- Purpose: the core of a dummy air pre-cleaner on a scale loader's hood. It carries a clear bowl and a lid.
- Datum: the floor of the socket that it stands in; z up.
- Socket: 10.1 mm bore, 3 mm deep, in a stainless collar.
- Bowl: clear acrylic tube, 24 mm outside, 21 mm inside, 22 mm high. Its foot should stand 15 to 22 mm above the datum, so that it looks raised on a pipe.
- Lid: 25 mm across, flat below, 3 mm thick under the head of an M3 x 8 screw on the axis.
- The bowl must be held without being cracked.
- Nearest neighbour at the bowl's height: an exhaust pipe, 34 mm from the axis.
- People grab it when they lift the hood. Outdoors.
- 200 a year.

Everything stacks on one axis, so pipe, plate and core become one turned piece of 6061-T6, painted black. The lowest 3 mm and the thread are masked: a coat of 0.03 to 0.05 mm would fill most or all of the 0.05 mm that the socket leaves on each side, and the glue would hold only to paint.

The lower stem is 10 mm in the 10.1 mm socket, which leaves a thin gap for glue, and has a small chamfer to start it. At z = 18 a plate 25 mm across and 1.5 mm thick carries the bowl, so its foot stands at 19.5. The plate matches the lid's diameter, and the bowl sits between two equal rims.

Above the plate a 15 mm core rises 22.4 mm (z = 41.9), 0.4 mm past the bowl's top. The lid lands on the core, so that the screw pulls against metal and doesn't squeeze the acrylic. With a core level with the bowl that isn't sure: a bowl cut 0.2 mm long takes the screw's whole pull, about 1 kN at 0.6 N m, which is 9 MPa on its 106 mm² ring and can craze or crack it outdoors; a short one is loose. Under the taller core's lid the long bowl still has 0.2 mm to spare. A bead of neutral-cure silicone under the lid, still wet when the screw is tightened, fills the 0.4 mm above the bowl and holds it down. A step on the plate, 20.5 mm across and 1 mm high, centres the bowl's foot with 0.25 mm of play on each side; on a plain plate the bowl can slide 3 mm before it meets the core. The core also fills the clear bowl, which would otherwise look empty. Its top is tapped M3, 6 mm deep, for the 5 mm of screw that passes the lid.

The part in CadQuery (millimetres):

```python
"""Intake stem."""

import cadquery as cq

COARSE = {3: 0.5}  # ISO 261 pitches

# the step centres the bowl; the core holds the lid 0.4 above it
stem = (
    cq.Workplane("XZ")
    .polyline([
        (0, 0), (4.7, 0), (5, 0.3), (5, 18), (12.5, 18), (12.5, 19.5),
        (10.25, 19.5), (10.25, 20.5), (7.5, 20.5), (7.5, 41.9), (0, 41.9),
    ])
    .close()
    .revolve(360, (0, 0, 0), (0, 1, 0))
)

# Blind thread from the top face, with the tap drill's run-out below it
stem = stem.faces(">Z").workplane(origin=(0, 0, 41.9)).hole(3, 6)
stem = stem.faces(">Z").workplane(origin=(0, 0, 41.9)).hole(3 - COARSE[3], 6 + 2 * COARSE[3])

result = stem
```
